Grease for a slide's guides comes down inside the carriage and must enter two guide blocks that stand in line on one rail. This small part sits between them and feeds both. Depths are from the carriage's underside.
- Carriage: a reamed seat, 8.00 mm across and 6 mm deep, with the grease drilling above it.
- Blocks: their rubber end seals face each other 8.6 mm apart. Each has a 2 mm oil hole, 2.5 mm deep, over the middle of the rail.
- Rail: its top is 5 mm down and slides past.
- The part must seal against both blocks, and set their spacing while they are screwed on.
- It must hold against grease-gun pressure with no fastener in reach.
- Two per slide, 600 a year.

With no room for a screw, the part holds itself: an 8.04 mm shank, 5 long, pressed 0.04 tight into the seat. Brass C360 suits the press fit and cuts cleanly in such small holes.

Below the seat is a head 11 mm across and 4.5 high, which clears the rail by 0.5. Two flats, 8.8 apart, face the blocks. The gap is 8.6, so each flat squeezes its rubber seal by 0.1. That closes the joint round the oil hole, and pushes the blocks to their spacing before their screws are driven. The lower edges of the flats are chamfered, so that the blocks slide on without cutting the seals.

A 2.5 mm hole runs down the shank to meet a 2 mm hole across, 2.5 below the carriage, in line with both blocks.

The tee is turned and drilled from bar, then its flats are milled and it is cross-drilled in a jig.

The part in CadQuery (millimetres):

```python
"""Grease tee. Its shank is pressed into the saddle up to z = 0, with the flats across the rail."""

import math
import cadquery as cq

EDGE, BREAK = 0.5, 0.3  # chamfers: on the lower edges of the flats; on the end of the shank
BLOCK_L = 32.4
BLOCK_SPAN = 54
CAP_T = 5.5
SEAL_T = 1
OIL_D, OIL_DROP = 2, 2.5  # the oil hole in each end of a block, under its top face
TEE_D, TEE_H, TEE_BORE, TEE_SQUEEZE = 11, 4.5, 2.5, 0.1  # its flats press into the blocks' end seals, and set the blocks under their screws
TEE_SEAT = 8
TEE_TIGHT = 0.04
TEE_SHANK_L = 5
TEE_FLATS = BLOCK_SPAN - BLOCK_L - 2 * (CAP_T + SEAL_T - TEE_SQUEEZE)


def blind_hole(drill, deep):
    """The room of a blind hole below z = 0: the drill with its 118 degree point."""
    tip = deep + drill / 2 * math.tan(math.radians(31))
    return (
        cq.Workplane("XZ")
        .polyline([(0, 0), (0, -tip), (drill / 2, -deep), (drill / 2, 0)])
        .close()
        .revolve(360, (0, 0), (0, 1))
    )


shank = TEE_SEAT + TEE_TIGHT
head = (
    cq.Workplane("XY")
    .circle(TEE_D / 2)
    .extrude(-TEE_H)
    .intersect(cq.Workplane("XY").box(TEE_FLATS, TEE_D + 2, 3 * TEE_H))
    .edges("|Y")
    .edges("<Z")
    .chamfer(EDGE)
)
stem = cq.Workplane("XY").circle(shank / 2).extrude(TEE_SHANK_L).faces(">Z").edges().chamfer(BREAK)
bore = blind_hole(TEE_BORE, TEE_SHANK_L + OIL_DROP).translate((0, 0, TEE_SHANK_L))
oil_hole = cq.Workplane("YZ", origin=(0, 0, -OIL_DROP)).circle(OIL_D / 2).extrude(TEE_D, both=True)

result = head.union(stem).cut(bore).cut(oil_hole)
```
